- An upright shield in front of an ultrasonic bath: whatever is pushed along the deck meets it before the bath.
- Held by a block on the deck, 66 mm wide, 14 mm thick and 22 mm high. Datum: the deck, and the middle of the block's front face.
- The block has two M4 threads through that face, 50 mm apart and 13 mm up.
- The bath's base begins 15 mm behind the face. It is 356 mm wide: seen from the front, it reaches 184 mm to the left of the block's middle and 172 mm to the right.
- Cover at least the lowest 60 mm.
- Load: 100 N toward the bath, at the top edge.
- Splashes of warm water. 50 a year.

A flat plate on the block's face covers the height without a bend or a weld. It is milled from 5 mm 6061 and left bare, which stands the splashes.

It is 356 mm wide, like the bath, and 66 mm high from the deck. It reaches 184 mm to the left of the block's middle and 172 mm to the right. A plate as narrow as the block would leave 151 mm of the bath's front open on the left and 139 mm on the right, where things pushed along the deck reach the bath.

Pushed at the top above the block, it bends over the block's upper edge: 100 × 44 = 4,400 N mm on a section no wider than the block, 66 × 5² / 6 = 275 mm³, or 16 MPa. The screws lie 9 mm below that edge and share 490 N, which two M4 take easily.

The two holes are 4.5 mm, plain, so the plate can be set level with the block's underside before tightening. Low button heads in front leave little to catch a sleeve. Corners have a 2 mm radius.

Pushed at its far end, the plate bends over the block's side: 100 × 151 = 15,100 N mm on its full height of 66 mm, which gives the same 275 mm³, or 55 MPa, which 6061-T6 bears. The end gives a few millimetres, of the 15 mm to the bath. The nearer screw lies 8 mm inside the block's side: even alone it would hold the plate with 15,100 / 8 = 1,890 N, which an M4 takes.

The part in CadQuery (millimetres):

```python
"""Stop plate, drawn lying flat: y is the height above the deck, z = 0 is the block's front face, and z points away from the bath."""

import cadquery as cq

CLEAR = {2.5: 2.7, 3: 3.4, 4: 4.5, 5: 5.5, 6: 6.6, 8: 9}
BATH_STOP = dict(x=6, plate=(356, 66, 5), heads=(50, 13))  # x: from the bath's middle to the block's

pitch, height = BATH_STOP["heads"]
STOP_SCREWS = [(-pitch / 2, height), (pitch / 2, height)]

w, h, t = BATH_STOP["plate"]
plate = (
    cq.Workplane("XY")
    .box(w, h, t, centered=(True, True, False))
    .edges("|Z")
    .fillet(2)
    .translate((-BATH_STOP["x"], h / 2, 0))  # covers the bath's whole front
    .faces(">Z")
    .workplane(origin=(0, 0, t))
    .pushPoints(STOP_SCREWS)
    .hole(CLEAR[4])
)

result = plate
```
